If the control fails, the carriage of our robot track runs into the front end of the bed. This part stands on the end of each beam and takes the blow.

All positions are from the beam's lower inner corner, outward and up. The beam end is a flat steel face 200 mm high and 130 wide, or 196 wide up to a height of 136, with M16 threads at (75, 80) and (75, 160) and 17.5 mm through holes at (170, 30) and (170, 110). A rubber buffer with an M10 stud sits at (10, 268). A hydraulic absorber on the carriage strikes the bare plate at (102, 264). In the worst crash the absorber pushes with 13.6 kN and the buffer with 3 kN at the same moment, both away from the bed.

A small bracket for the end of the rail cover also hangs here, on two M5 screws at (86, 295) and (110, 295). The floor is 60 mm below. A cable chain swings past 200 mm inside the beam's face. We make 200 a year.

The blow lands above the beam, so the plate is a cantilever that bends about its upper screw. The absorber acts 104 mm above that screw and the buffer 108: 13.6 × 104 + 3 × 108 = 1,738 N m. The plate is 165 mm wide there, less a 17.5 mm hole. At 15 mm thick that gives 314 MPa.

That rules out S235, and 12 mm plate would see 491 MPa. So it is 15 mm S355, with a yield of 355. The margin is small, and the plate must be inspected after a full-power crash.

If the plate stayed straight and tipped about its lower edge, the upper M16 would take (13.6 × 264 + 3 × 268) / 160 = 27 kN. But it bends and bears on the beam end higher up, so the screw takes more: 13.6 + 3 + 1,738 / 80 = 38 kN if it bears level with the lower screw. A preload of about 75 kN, which an 8.8 screw allows, covers that, and does so until the plate bears only 30 mm below the screw.

It is profile-cut, drilled and painted. The plate reaches 25 mm inward of the beam to surround the buffer's 11 mm hole, and 320 mm up to carry the two M5 threads. The lower part reaches 196 mm outward, which makes it 221 mm wide, and has two more M16 clearance holes, in line with those in the beam end.

The model, in OpenSCAD:

```openscad
// Stop plate.

$fn = 96;

SIDES = [-1, 1];  // left, right
CLEAR_10 = 11;  // ISO 273 medium
CLEAR_16 = 17.5;
BEAM_IN = 310;
BEAM_Z = 60;
PLATE_W = 140;
EAR_W = 196;
EAR_H = 136;
EAR_HOLES = [[170, 30], [170, 110]];
STOP_T = 15;
STOP_IN = -25;
STOP_H = 320;
STOP_CHAMFER = 4;
STOP_SCREWS = [[75, 80], [75, 160]];
STOP_OUTLINE = [[STOP_IN, 0], [EAR_W, 0], [EAR_W, EAR_H], [PLATE_W, EAR_H], [PLATE_W, STOP_H],
                [STOP_IN + STOP_CHAMFER, STOP_H], [STOP_IN, STOP_H - STOP_CHAMFER]];
BUFFER_AT = [10, 268];
COVER_X = 408;
COVER_Z = 378;
COVER_SCREW_X = 12;
BRACKET_HOLES = [for (s = SIDES) [s * COVER_SCREW_X, -23]];
STOP_BRACKET_HOLES = [for (p = BRACKET_HOLES) [COVER_X - BEAM_IN, COVER_Z - BEAM_Z] + p];

module holes(points, d) {
    for (p = points)
        translate(p) circle(d = d);
}

rotate([90, 0, 0])
    linear_extrude(height = STOP_T, center = true)
        difference() {
            polygon(STOP_OUTLINE);
            holes(concat(EAR_HOLES, STOP_SCREWS), CLEAR_16);
            holes([BUFFER_AT], CLEAR_10);
            holes(STOP_BRACKET_HOLES, 5);
        }
```
